- The scale of a foosball table's goal counter, 0 to 10. A clip slides along it and marks the score.
- Datum: middle of the rail, on the wooden ledge it stands on.
- Ledge: pilot holes for 3 mm countersunk wood screws (heads 6 mm), 73.5 mm either side of the datum. The flat ends 12 mm outward of the datum line.
- Clip: 14 mm long, with an 8 mm window. Its sprung jaws stand 13.5 mm apart when free. It has 3.1 mm between hooks and roof; the hooks leave 12.4 mm between them and are 1.8 mm deep.
- The clip must stop at 0 and at 10 and can't be allowed to come off.
- Children's fingers push it. 60,000 a year.

The clip wraps round the rail and hooks beneath it, so the rail must be a bar held clear of the ledge. I mould it in ABS, 160 mm long, in two plates.

The bar is 14 mm wide, which spreads the jaws by 0.25 mm a side, and that friction holds the score. It is 2.5 mm thick, so the clip has 0.6 mm of play in height. Feet at the ends lift it 3 mm, and the hooks clear the ledge by 0.6 mm when a finger presses the clip down on the bar. Two pegs, 10 mm wide, prop the bar between the feet and pass between the hooks.

Eleven ticks stand 12 mm apart, wider than the window, so it shows one at a time. Ten steps and the clip's own length make 134 mm. That is exactly the space between the feet, which are 17 mm wide and so stop the clip at 0 and 10. They are hollow, with 1.5 mm walls, and carry the countersunk screws.

The model, in FreeCAD:

```python
"""Score rail. The bar's underside is z = 0; two hollow feet, which stop the slider, and two pegs lift it off the ledge."""

import math

import FreeCAD as App
import Part
from FreeCAD import Vector

RIM_HOLE = 3.4
RAIL_L = 160
RAIL_W = 14
RAIL_T = 2.5
RAIL_LIFT = 3
GOALS, TICK_PITCH, TICK_W, TICK_DEPTH, PEG_XS = 10, 12, 1.2, 0.4, (-27, 27)
SLIDER_L = 14
SCORE_RUN = GOALS * TICK_PITCH
RAIL_FOOT, RAIL_FOOT_W = (RAIL_L - SCORE_RUN - SLIDER_L) / 2, 17
RAIL_SCREW_X = (RAIL_L - RAIL_FOOT) / 2
RAIL_WALL = 1.5
RAIL_SINK = 6.2
DRAFT = 1
RAIL_SCREWS = [(x, 0) for x in (-RAIL_SCREW_X, RAIL_SCREW_X)]


def rectangle(length, width, z):
    x, y = length / 2, width / 2
    return Part.makePolygon(
        [Vector(-x, -y, z), Vector(x, -y, z), Vector(x, y, z), Vector(-x, y, z), Vector(-x, -y, z)]
    )


def plate(length, width, height, x, y, z):
    return Part.makeBox(length, width, height, Vector(x - length / 2, y - width / 2, z))


def drafted_block(length, width, draft):
    """A block from z = 0 down to the ledge, narrowing downwards by the draft angle."""
    inset = 2 * RAIL_LIFT * math.tan(math.radians(draft))
    return Part.makeLoft(
        [rectangle(length, width, 0), rectangle(length - inset, width - inset, -RAIL_LIFT)],
        True,
        True,
    )


boss_r = RIM_HOLE / 2 + RAIL_WALL
boss = Part.makeCone(
    boss_r - RAIL_LIFT * math.tan(math.radians(DRAFT)), boss_r, RAIL_LIFT, Vector(0, 0, -RAIL_LIFT)
)
foot = (
    drafted_block(RAIL_FOOT, RAIL_FOOT_W, DRAFT)
    .cut(drafted_block(RAIL_FOOT - 2 * RAIL_WALL, RAIL_FOOT_W - 2 * RAIL_WALL, -DRAFT))
    .fuse(boss)
)
peg = drafted_block(RAIL_WALL, RAIL_W - 4, DRAFT)

rail = plate(RAIL_L, RAIL_W, RAIL_T, 0, 0, 0)
for x, y in RAIL_SCREWS:
    rail = rail.fuse(plate(RAIL_FOOT, RAIL_FOOT_W, RAIL_T, x, y, 0))
for x, y in RAIL_SCREWS:
    rail = rail.fuse(foot.translated(Vector(x, y, 0)))
for x in PEG_XS:
    rail = rail.fuse(peg.translated(Vector(x, 0, 0)))
rail = rail.removeSplitter()

for i in range(GOALS + 1):
    x = i * TICK_PITCH - SCORE_RUN / 2
    rail = rail.cut(plate(TICK_W, RAIL_W / 2, TICK_DEPTH, x, 0, RAIL_T - TICK_DEPTH))

sink_depth = (RAIL_SINK - RIM_HOLE) / 2  # 90 degree countersink
for x, y in RAIL_SCREWS:
    hole = Part.makeCylinder(RIM_HOLE / 2, RAIL_LIFT + RAIL_T, Vector(x, y, -RAIL_LIFT))
    sink = Part.makeCone(RIM_HOLE / 2, RAIL_SINK / 2, sink_depth, Vector(x, y, RAIL_T - sink_depth))
    rail = rail.cut(hole.fuse(sink))

result = rail.removeSplitter()
Part.show(result)
```
